This cover keeps rubble and fingers off the top of a robot's right track, and it holds the stop button. x runs back from the deck's front end, y out from the centreline, z up from the deck's top.

- The deck is 380 mm long. The track lies under it out to y = 106, below openings in the deck.
- A side skirt stands with its outer face at y = 110.9. The robot may reach y = 125.
- Screws through the deck find M3 nuts at y = 54, x = 70, 190 and 310.
- An arm can come down across the cover to z = 33.
- Stop button: 16 mm thread, 19 mm nut, 24 mm deep below its panel's face and 18 mm high above it. It must be open to a hand from above, near the rear, on a spot that does not give when pressed.
- Its two leads come up through the deck at x = 342, y = 42.
- Dry, dusty rooms. Three a year.

It carries no load but a hand on the button, so 1 mm 5052 sheet is enough, laser cut and bent into a lid.

The roof is at z = 30. That leaves 3 mm under the arm and 6 mm between the button's tags and the deck. The button's cap needs more: it reaches z = 30 + 18 = 48, 15 mm into the arm's way. A lower seat would not cure that, as the button is 24 + 18 = 42 mm tall and the arm leaves only 33 mm above the deck. The arm's designer is therefore asked to limit the arm's turn in its program: from straight back, where it points at rest, 90 degrees to the left only, instead of 90 degrees to either side. It then never comes over the rear 50 mm of this cover. Holding it higher there would not do: the button cuts the arm's drives, the arm has no brakes, and it could drop on the hand. For work behind it on the right, the robot itself must turn. The arm's program doesn't have this limit yet, and without it the arm can strike the button, so the limit must be set before the cover is made. The outer wall's inside is at y = 111, just outside the skirt. The inner wall stands at y = 64 and turns into a foot from x = 50 to 330, with three 3.4 mm holes over the nuts.

The roof also folds down at both ends. Reliefs of 2.5 mm at the corners keep the bends apart, so nothing needs welding.

The 16.2 mm hole for the button has its centre 16 mm from both the rear end and the inner wall. Two folds hold up the thin roof there. The leads enter through a 6 mm hole in the inner wall at x = 342, 10 mm above the deck, sized for a grommet.

CAD program (CadQuery, mm):

```python
"""Right track cover. It carries the stop button in its stiff rear corner. Here the deck's top is z = 70."""

import cadquery as cq

SHEET = 2
THIN_SHEET = 1
M3_CLEAR = 3.4
LENGTH, HALF_WIDTH, COVER_TOP, COVER_WIDTH = 380, 112, 100, 48
DECK_Z = 68
DECK_TOP = DECK_Z + SHEET
COVER_INNER = HALF_WIDTH - COVER_WIDTH
RIM_INSIDE, RIM_SCREW_Y = 48, 54
COVER_SCREWS_X = (70, 190, 310)
COVER_FOOT = (50, 330)
STOP_AT, STOP_THREAD = (364, 80), 16                # on top of the right cover, open to a hand from above
STOP_LEAD_X = 342
STOP_LEAD_Z = 80
SMALL_GROMMET = (3, 6)


def block(xs, ys, zs):
    """A box between two values on each axis."""
    return cq.Workplane("XY", origin=(xs[0], ys[0], zs[0])).box(
        xs[1] - xs[0], ys[1] - ys[0], zs[1] - zs[0], centered=False
    )


def make_track_cover():
    """Drawn on the right side; turned round, it serves the left."""
    t, inner, notch = THIN_SHEET, COVER_INNER, 2.5

    # top, both long sides and the foot, bent with an inside radius of t
    cover = (
        cq.Workplane("YZ", origin=(t + 0.5, 0, 0))
        .moveTo(HALF_WIDTH, DECK_TOP)
        .vLineTo(COVER_TOP - 2 * t)
        .tangentArcPoint((HALF_WIDTH - 2 * t, COVER_TOP), relative=False)
        .hLineTo(inner + 2 * t)
        .tangentArcPoint((inner, COVER_TOP - 2 * t), relative=False)
        .vLineTo(DECK_TOP + 2 * t)
        .tangentArcPoint((inner - t, DECK_TOP + t), relative=False)
        .hLineTo(RIM_INSIDE)
        .vLineTo(DECK_TOP)
        .hLineTo(inner - t)
        .tangentArcPoint((inner + t, DECK_TOP + 2 * t), relative=False)
        .vLineTo(COVER_TOP - 2 * t)
        .tangentArcPoint((inner + 2 * t, COVER_TOP - t), relative=False)
        .hLineTo(HALF_WIDTH - 2 * t)
        .tangentArcPoint((HALF_WIDTH - t, COVER_TOP - 2 * t), relative=False)
        .vLineTo(DECK_TOP)
        .close()
        .extrude(LENGTH - 2 * t - 1)
    )
    for xs in ((0, COVER_FOOT[0]), (COVER_FOOT[1], LENGTH)):
        cover = cover.cut(block(xs, (RIM_INSIDE, inner + t), (DECK_TOP, DECK_TOP + notch)))
    for xs in ((notch, COVER_FOOT[0] - 1.5), (COVER_FOOT[1] + 1.5, LENGTH - notch)):
        cover = cover.union(block(xs, (inner, inner + t), (DECK_TOP, DECK_TOP + notch)))
    for xs in ((0, notch), (LENGTH - notch, LENGTH)):       # corner reliefs
        cover = cover.cut(block(xs, (inner, HALF_WIDTH), (COVER_TOP - notch, COVER_TOP)))

    # top and both ends
    ends = (
        cq.Workplane("XZ", origin=(0, HALF_WIDTH - notch, 0))
        .moveTo(LENGTH, DECK_TOP)
        .vLineTo(COVER_TOP - 2 * t)
        .tangentArcPoint((LENGTH - 2 * t, COVER_TOP), relative=False)
        .hLineTo(2 * t)
        .tangentArcPoint((0, COVER_TOP - 2 * t), relative=False)
        .vLineTo(DECK_TOP)
        .hLineTo(t)
        .vLineTo(COVER_TOP - 2 * t)
        .tangentArcPoint((2 * t, COVER_TOP - t), relative=False)
        .hLineTo(LENGTH - 2 * t)
        .tangentArcPoint((LENGTH - t, COVER_TOP - 2 * t), relative=False)
        .vLineTo(DECK_TOP)
        .close()
        .extrude(COVER_WIDTH - 2 * notch)
    )
    cover = cover.union(ends)
    for xs in ((0, t), (LENGTH - t, LENGTH)):
        cover = cover.union(block(xs, (inner, HALF_WIDTH), (DECK_TOP, COVER_TOP - notch)))

    screw_holes = (
        cq.Workplane("XY", origin=(0, 0, DECK_TOP))
        .pushPoints([(x, RIM_SCREW_Y) for x in COVER_SCREWS_X])
        .circle(M3_CLEAR / 2)
        .extrude(t)
    )
    return cover.cut(screw_holes)


stop_hole = (
    cq.Workplane("XY", origin=(*STOP_AT, COVER_TOP))
    .circle((STOP_THREAD + 0.2) / 2)
    .extrude(-THIN_SHEET)
)
lead_hole = (
    cq.Workplane("XZ", origin=(STOP_LEAD_X, COVER_INNER, STOP_LEAD_Z))
    .circle(SMALL_GROMMET[1] / 2)
    .extrude(-THIN_SHEET)
)

result = make_track_cover().cut(stop_hole).cut(lead_hole)
```
